Halfway along a small vehicle, an instrument shelf stands over the battery box on a pair of these, one left and one right. Take x outward and y rearward from the box's middle, and z from the frame's top. The frame rail has M6 threads at x = 247, y = -150, 0 and 150 mm and ends at x = 265 mm; the box lid's edge is at x = 237 mm. The shelf's underside is at z = 353 mm and its edge at x = 194 mm. M6 screws come up into it at x = 166, y = ±160 mm, and into a lidar mast's feet at y = -98 and 42 mm. The pair carries about 70 N and a 200 N push along the vehicle. Mass matters; 120 a year.

Pushed lengthwise, each panel takes 100 N in its own plane. Over feet 300 mm apart that lifts a screw with only 100 × 353 / 300 = 118 N, so folded 3.04 mm 5052 sheet, 370 mm long, is ample.

The shelf is narrower than the rail, so the face leans in by 11 degrees. The lean does not brace the pair sideways, where only the sheet's bending resists; a long deck screwed down on the shelf does, through the panels that stand across the vehicle under its two ends. The foot flange turns inward and stops at x = 238 mm, 1 mm clear of the lid. The top flange reaches in to x = 152 mm, 14 mm past the screws.

The mast stands 28 mm forward of the middle, which would call for a left and a right panel. Four mast holes, at ±42 and ±98 mm, let one panel serve both sides. Forty-nine 28 mm holes in staggered rows save about 245 g and leave 11.5 mm webs.

CAD program (OpenSCAD, mm):

```openscad
// Side panel.

$fn = 96;

T_SHEET = 3.04;
CLEAR_M6 = 6.6;
FRAME_TOP = 275;
BOX_Y = 0;
BOX_L = 370;
LID_W = 474;
RACK_Y = -28;
DECK_Z = 634;
SHELF_TOP = DECK_Z - T_SHEET;
SHELF_BOTTOM = SHELF_TOP - T_SHEET;
BEND_R = 3.2;
VENT_D = 28;
ROW_PITCH = 40.5;
VENT_PITCH = 39.5;
SIDE_TOP = 194;
SIDE_FOOT = 263;
SIDE_ROWS = [6, 7, 8, 7, 8, 7, 6];
SIDE_FIRST_ROW = 58;
SIDE_SCREW_X = 247;
SIDE_SCREWS = [-150, 0, 150];
MAST_SCREW = [166, 70];
SHELF_SCREW_DY = 160;

t = T_SHEET;

// corners of the sheet's centre line, as [x, z]
top = [SIDE_TOP, SHELF_BOTTOM - FRAME_TOP - t / 2];
foot = [SIDE_FOOT, t / 2];
lean = atan2(foot[0] - top[0], top[1] - foot[1]);  // from the vertical

// centres of the two bends
bend_mid = BEND_R + t / 2;
top_bend = top - bend_mid * [tan((90 - lean) / 2), 1];
foot_bend = foot + bend_mid * [-tan((90 + lean) / 2), 1];

function arc(c, r, from, to, steps = 32) =
    [for (i = [0 : steps]) let (a = from + (to - from) * i / steps) c + r * [cos(a), sin(a)]];

function reversed(points) = [for (i = [len(points) - 1 : -1 : 0]) points[i]];

// One face of the folded sheet, with bends of radius r.
function side(r) = concat(
    [[MAST_SCREW[0] - 14, top_bend[1] + r]],
    arc(top_bend, r, 90, lean),
    arc(foot_bend, r, lean, -90),
    [[LID_W / 2 + 1, foot_bend[1] - r]]
);

// Holes at [x, y], depth to each side of z = 0.
module drill(places, d, depth) {
    for (p = places)
        translate(p)
            cylinder(d = d, h = 2 * depth, center = true);
}

// Vent centres: x runs down the slope, y across it.
function vents(rows, first, pitch) =
    [for (row = [0 : len(rows) - 1], k = [0 : rows[row] - 1])
        [first + row * ROW_PITCH, (k - (rows[row] - 1) / 2) * pitch]];

module side_panel() {
    // the mast stands off the panel's middle, so each of its screws has a hole for either side
    mast = [for (s = [-1, 1], k = [-1, 1]) s * MAST_SCREW[1] + k * (RACK_Y - BOX_Y)];

    difference() {
        rotate([90, 0, 0])
            linear_extrude(BOX_L, center = true)
                polygon(concat(side(BEND_R + t), reversed(side(BEND_R))));

        translate([top[0], 0, top[1]])
            rotate([0, 90 - lean, 0])
                drill(vents(SIDE_ROWS, SIDE_FIRST_ROW, VENT_PITCH), VENT_D, t);

        drill([for (y = SIDE_SCREWS) [SIDE_SCREW_X, y, 0]], CLEAR_M6, 2 * t);

        translate([0, 0, top[1]])
            drill([for (y = concat(mast, [-SHELF_SCREW_DY, SHELF_SCREW_DY])) [MAST_SCREW[0], y, 0]],
                  CLEAR_M6, t);
    }
}

side_panel();
```
